Design the plate that closes the far end of a ball screw slide. Datum: the base's end face, y from its middle, z from its underside.

- Base: 150 wide, 35 high; M6 threads at y ±41 and ±61, z 26; two 6 mm pins at y ±51, z 11, standing out 10.
- Screw axis at z 40. Its end bearing is 26 mm outside, 8 wide, with an inner ring of 15 mm. It must float 1 mm as the screw warms. The shaft ends 10 beyond the face.
- Two buffers with M6 studs, 10 long, at y ±38, z 72. A runaway carriage pushes them outward with 4,500 N together, its weight included.
- A dust cover rests at z 92, with M4 screws at y ±38, 7.5 from the face. Its lips are 102 apart inside and reach down to z 80.

The base's underside is a mounting face: keep off it. 120 a year.

The buffers set the strength. At the screw row, 4,500 N x 46 mm = 207 N m acts on a 15 mm plate. Less the four counterbores, the section is 96 mm wide: 207,000 / 3,600 = 58 MPa, well below the yield of 6061-T6 at about 275 MPa.

The plate is milled from a block and anodised black. The bearing seat is 26 H7 and 9 deep, one more than the bearing, so the outer ring can slide. A 20 mm hole behind it leaves a 3 mm shoulder and clears the turning inner ring.

Above the base the sides taper from 140 to 88 mm, which brings them inside the cover's lips. The lower edge stops 1 mm above the mounting face. The four M6 heads are sunk 7 mm into the outer face. The buffers screw into threads right through the plate, and the M4 threads for the cover go in from the top.

The part in FreeCAD (millimetres):

```python
"""End plate."""

import FreeCAD as App
import Part
from FreeCAD import Vector

RIGHT = Vector(1, 0, 0)
LEFT = Vector(-1, 0, 0)
DOWN = Vector(0, 0, -1)
PITCH = {3: 0.5, 4: 0.7, 5: 0.8, 6: 1, 8: 1.25, 10: 1.5, 12: 1.75, 16: 2}
CLEAR = {3: 3.4, 4: 4.5, 5: 5.5, 6: 6.6, 8: 9, 10: 11, 12: 13.5}  # ISO 273, medium
COUNTERBORE = {3: 6.5, 4: 8, 5: 10, 6: 11, 8: 15, 10: 18}


def both(value):
    return (-value, value)


def grid(x, ys, z):
    """Every point made of the given x, y and z values."""
    return [Vector(x, y, z) for y in ys]


def onto(points, x):
    """The same pattern on another face."""
    return [Vector(x, p.y, p.z) for p in points]


SLIDE_BASE_H = 35
SCREW_Z = 40
END_W = 140
END_TOP_W = 88
END_H = 92
END_T = 15
END_SCREWS, END_DOWELS = grid(0, both(41) + both(61), 26), grid(0, both(51), 11)
BUMPERS = grid(0, both(38), 72)
COVER_SCREW_Y = both(38)


def holes(shape, points, way, diameter, depth):
    return shape.cut([Part.makeCylinder(diameter / 2, depth, p, way) for p in points])


def tapped(shape, points, way, size, depth):
    """Blind threads, drilled three pitches deeper. A thread right through is a hole of its major diameter."""
    shape = holes(shape, points, way, size, depth)
    return holes(shape, points, way, size - PITCH[size], depth + 3 * PITCH[size])


def counterbored(shape, points, way, size, depth):
    shape = holes(shape, points, way, CLEAR[size], depth)
    return holes(shape, points, way, COUNTERBORE[size], size + 1)


def seat(shape, point, diameter, depth):
    """An H7 bore along x with a lead-in of 0.5."""
    r = diameter / 2
    profile = [(0, 0), (r + 0.5, 0), (r, 0.5), (r, depth), (0, depth), (0, 0)]
    section = Part.Face(Part.makePolygon([point + Vector(h, radius, 0) for radius, h in profile]))
    return shape.cut(section.revolve(point, RIGHT, 360))


def end_block(thickness):
    """The plate before its bearing seat is bored. The inner face is x = 0."""
    side = [(END_W / 2, 1), (END_W / 2, SLIDE_BASE_H), (END_TOP_W / 2, END_H)]
    corners = side + [(-y, z) for y, z in reversed(side)]
    outline = Part.makePolygon([Vector(0, y, z) for y, z in corners + corners[:1]])
    block = Part.Face(outline).extrude(RIGHT * thickness)
    block = counterbored(block, onto(END_SCREWS, x=thickness), LEFT, 6, thickness)
    block = holes(block, BUMPERS + END_DOWELS, RIGHT, 6, thickness)
    return tapped(block, grid(END_T / 2, COVER_SCREW_Y, END_H), DOWN, 4, 9)


part = end_block(END_T)
part = seat(part, Vector(0, 0, SCREW_Z), 26, 9)  # 1 deeper than the bearing, which floats as the screw warms
part = holes(part, [Vector(0, 0, SCREW_Z)], RIGHT, 20, END_T)

result = part
Part.show(result)
```
